Five motor leads must cross from a groove in a housing wall to their two plugs without touching a rotor that turns at up to 3,800 rpm; 1,500 guides a year hold leads and plugs. Measured in mm from the plate's pocket floor toward the rotor, and from the rotor's axis, the rotor's 64 disc begins at 4.1 and its 67 rim at 6. The groove is 9 wide, centred on y 0, and reaches out to x −37.6; three leads of 1.3 and two of 0.6 arrive in it side by side, bedded in silicone that holds them off the rim, and end at solder cups of 2 at x −21.5, y −3.5, 0 and 3.5, and at a small plug at x −15.3, y 6.7, while two M2 screws come through the plate at x −21.5, y ±10.8.

The guide is an electrically insulating tray with its open side on the plate, so the leads are shut in once it is screwed down. A mould for its fanned channels would hardly pay at 1,500 a year, and powder printing in PA12 needs none.

The tray is 3.1 mm high, which leaves 1 mm to the rotor's disc. Of its height, 0.8 mm is the floor and 2.3 mm the depth of the channels. These are 2.5 mm wide at the 2 mm solder cups and 2.2 mm at the small plug, with 1.2 mm walls round the tray.

At the outer end two cheeks stand up to 5.5 mm, outside the rotor's rim, and enter the housing's groove with 0.3 mm of play a side. They lead the bundle round its bend. Two ears of 6 mm have 3 mm holes for threaded inserts, since M2 threads cut in nylon wouldn't bear repeated repairs.

Two fits allow for powder printing, which holds about ±0.3 mm. With 0.1 mm of play a side the cheeks would be 8.8 mm across, and could come out at 9.1 mm and not enter the 9 mm groove; at 8.4 mm they come out at 8.7 mm at most. They leave 6 mm between them for the leads, which take 5.1 mm side by side. A 2.2 mm channel could come out at 1.9 mm and not take its 2 mm cup; one of 2.5 mm comes out at 2.2 mm at least. The small plug has no such cups, and its narrower channel leaves a rib of 0.85 mm beside it, the thinnest in the tray.

The model, in build123d:

```python
"""Lead guide. A tray whose floor keeps the leads off the rotor; its cheeks stand in the housing's groove.

Z points to the rotor and is 19.5 at the plate's pocket floor; the rotor's axis is at X 0, Y 0.
"""

import math
from build123d import *

LEAD_IN = 0.3
PLATE_POCKET_FLOOR = 19.5
LEAD_WAY_W = 9
PHASE_X = -21.5
PHASE_PITCH = 3.5
THERMISTOR_X = -15.3
THERMISTOR_Y = -6.7
GUIDE_Z, GUIDE_FLOOR, GUIDE_WALL, GUIDE_GROOVE = (PLATE_POCKET_FLOOR, 22.6), 21.8, 1.2, 2.2
GUIDE_CUP_GROOVE, GUIDE_PLAY = 2.5, 0.3  # both allow for powder printing's 0.3 either way
GUIDE_TAIL_X, GUIDE_CHEEK_X, GUIDE_CHEEK_END, GUIDE_FLOOR_X, GUIDE_FAN_X = -36.2, -34.4, 25, -33.2, (-30.4, -27.2, -24)
GUIDE_SCREW_Y, GUIDE_EAR_D, INSERT = 10.8, 6, (3, 3)
PHASE_PADS = [(PHASE_X, k * PHASE_PITCH) for k in (-1, 0, 1)]
THERMISTOR_PLUG_AT = (THERMISTOR_X, -THERMISTOR_Y)
GUIDE_SCREWS = [(PHASE_X, side * GUIDE_SCREW_Y) for side in (1, -1)]


def chamfered(points):
    """The corners of a closed half section; a third number on a corner is its chamfer."""
    out = []
    for k, (r, z, *c) in enumerate(points):
        for other in (points[k - 1], points[(k + 1) % len(points)]) if c else ():
            share = c[0] / math.dist((r, z), other[:2])
            out.append((r + (other[0] - r) * share, z + (other[1] - z) * share))
        if not c:
            out.append((r, z))
    return out


def half_section(points):
    with BuildSketch(Plane.XZ) as section:
        with BuildLine():
            Polyline(*chamfered(points), close=True)
        make_face()
    return section.sketch


def prism(sketch, start, end, mode=Mode.ADD):
    extrude(sketch.moved(Pos(0, 0, min(start, end))), amount=abs(end - start), dir=(0, 0, 1), mode=mode)


def holes(places, d, start, end, mouth=0, point=0):
    """Holes from start to end, with a chamfer at the mouth and the drill's point beyond the end."""
    way = math.copysign(1, end - start)
    rim = [(d / 2 + mouth, start), (d / 2, start + way * mouth)] if mouth else [(d / 2, start)]
    with BuildPart() as drill:
        revolve(half_section([(0, start), *rim, (d / 2, end), (0, end + way * point)]), Axis.Z)
    with Locations(*places):
        add(drill.part, mode=Mode.SUBTRACT)


def span(xs, ys, mode=Mode.ADD):
    """A rectangle between two x and two y."""
    with Locations((xs[0], ys[0])):
        Rectangle(xs[1] - xs[0], ys[1] - ys[0], align=(Align.MIN, Align.MIN), mode=mode)


def guide_body(wall):
    """The leads' way from the housing's groove, fanning out toward their plugs, with a wall round it."""
    neck, shoulder, ribs = GUIDE_FAN_X
    half = LEAD_WAY_W / 2 - GUIDE_PLAY - GUIDE_WALL + wall
    low, high = -PHASE_PITCH - GUIDE_CUP_GROOVE / 2 - wall, THERMISTOR_PLUG_AT[1] + GUIDE_GROOVE / 2 + wall
    with BuildSketch() as way:
        Polygon((GUIDE_TAIL_X, -half), (neck - wall / 2, -half), (shoulder - wall / 2, low), (ribs, low), (ribs, high), (shoulder - wall / 2, high), (neck - wall / 2, half),
                (GUIDE_TAIL_X, half), align=None)
    return way.sketch


sensor_y, half = THERMISTOR_PLUG_AT[1], LEAD_WAY_W / 2 - GUIDE_PLAY
with BuildSketch() as outline:
    add(guide_body(GUIDE_WALL))
    SlotCenterPoint((PHASE_X, 0), GUIDE_SCREWS[0], GUIDE_EAR_D)
    SlotCenterPoint(((PHASE_X + THERMISTOR_X) / 2, sensor_y), THERMISTOR_PLUG_AT, GUIDE_GROOVE + 2 * GUIDE_WALL)
with BuildSketch() as grooves:
    add(guide_body(0))
    for end in [*PHASE_PADS, THERMISTOR_PLUG_AT]:
        SlotCenterPoint(((GUIDE_FAN_X[2] - 1 + end[0]) / 2, end[1]), end, GUIDE_CUP_GROOVE if end in PHASE_PADS else GUIDE_GROOVE)
with BuildSketch() as cheeks:
    span((GUIDE_TAIL_X, GUIDE_CHEEK_X), (-half, half))
with BuildSketch() as inlet:
    span((GUIDE_TAIL_X, GUIDE_FLOOR_X), (GUIDE_WALL - half, half - GUIDE_WALL))
with BuildPart() as guide:
    prism(outline.sketch, *GUIDE_Z)
    prism(cheeks.sketch, GUIDE_Z[1], GUIDE_CHEEK_END)
    chamfer(guide.faces().sort_by(Axis.Z)[-1].edges(), LEAD_IN)
    prism(grooves.sketch, GUIDE_Z[0], GUIDE_FLOOR, Mode.SUBTRACT)
    prism(inlet.sketch, GUIDE_FLOOR, GUIDE_CHEEK_END, Mode.SUBTRACT)
    holes(GUIDE_SCREWS, INSERT[0], *GUIDE_Z)

result = guide.part
```
